On a quadcopter's flat roof lies a bare microcontroller board that needs a housing against knocks and fog drips. Positions are in mm from the board's centre, rear toward +y.

- Board: 17.8 x 61, 1.6 thick, on 1 mm tape. Its parts rise 2.5 above it.
- A USB plug enters at the rear end, with a body 10 wide and 4.4 high, centred 3.85 above the roof. The plug must stay reachable, and the board's socket, whose mouth is flush with the board's end, must be sheltered from above.
- Roof: 1.2 thick, ending at y -32.5 and y 27.5. Its 2.4 holes at (±11.6, -11.5) and (±11.6, 12.5) take 2.2 x 6.5 tapping screws from below.
- Height at most 12 above the roof.
- The board's warmth must get out.
- Five a year.

The screws come from below and need solid plastic beside the board. The cap is therefore 28 mm wide over an 18.4 mm cavity, which leaves side walls 4.8 mm thick. Each wall has two pilot holes, 1.85 mm wide and 6.2 mm deep. The screws reach 5.3 mm in, so they stop short of the lid.

At 8 mm high with a 1.2 mm lid, the cap leaves 6.8 mm inside. The board with its tape and parts takes 5.1 mm, and the USB plug reaches 6.05 mm.

The rear is open for the plug, and the lid runs 4 mm further as an eave over the socket's mouth. A vent 8 mm long and 2 mm high at the foot of each side lets warm air out. The front edge is bevelled by 3 mm.

I print it in PETG on its lid, so the cavity opens upward and needs no support.

CAD program (CadQuery, mm):

```python
"""Step cap. The raised step on the roof, over the microcontroller; its eave shelters the USB socket.
The board's centre lies at y = 6.5 here, and z = 0 is the roof's upper face."""

import cadquery as cq

TAPPING_PILOT = 1.85
LEAD_IN = 0.3
PRINT_PLAY = 0.3
WALL = 1.2
COVER_L = 60
COVER_Y = 4
STEP_W, STEP_H, STEP_EAVE, STEP_NOSE, STEP_VENT, STEP_VENT_Y = 28, 8, 4, 3, (8, 2), 28
STEP_SCREWS = [(x, y) for x in (-11.6, 11.6) for y in (-5, 19)]
TEENSY_W = 17.8
TEENSY_L = 61
TEENSY_Y = 6.5
UNDERSIDE = cq.Plane(origin=(0, 0, 0), xDir=(1, 0, 0), normal=(0, 0, -1))

front, rear, room = TEENSY_Y - TEENSY_L / 2 - PRINT_PLAY, COVER_Y + COVER_L / 2, STEP_H - WALL
cap = (
    cq.Workplane("YZ")
    .polyline([(front - WALL, 0), (rear, 0), (rear, room), (rear + STEP_EAVE, room), (rear + STEP_EAVE, STEP_H),
               (front - WALL + STEP_NOSE, STEP_H), (front - WALL, STEP_H - STEP_NOSE)])
    .close()
    .extrude(STEP_W / 2, both=True)
)
cavity = (
    cq.Workplane("YZ")
    .polyline([(front, 0), (rear, 0), (rear, room), (front + STEP_NOSE - 0.7, room), (front, room - STEP_NOSE + 0.7)])
    .close()
    .extrude(TEENSY_W / 2 + PRINT_PLAY, both=True)
)
# a vent at the foot of each side
vent = cq.Workplane("XY", origin=(0, STEP_VENT_Y, 0)).box(STEP_W, *STEP_VENT, centered=(True, True, False))

result = (
    cap.cut(cavity)
    .cut(vent)
    .copyWorkplane(cq.Workplane(UNDERSIDE))
    .pushPoints([(x, -y) for x, y in STEP_SCREWS])  # y runs backwards seen from below
    .cskHole(TAPPING_PILOT, TAPPING_PILOT + 2 * LEAD_IN, 90, depth=6.2)
)
```
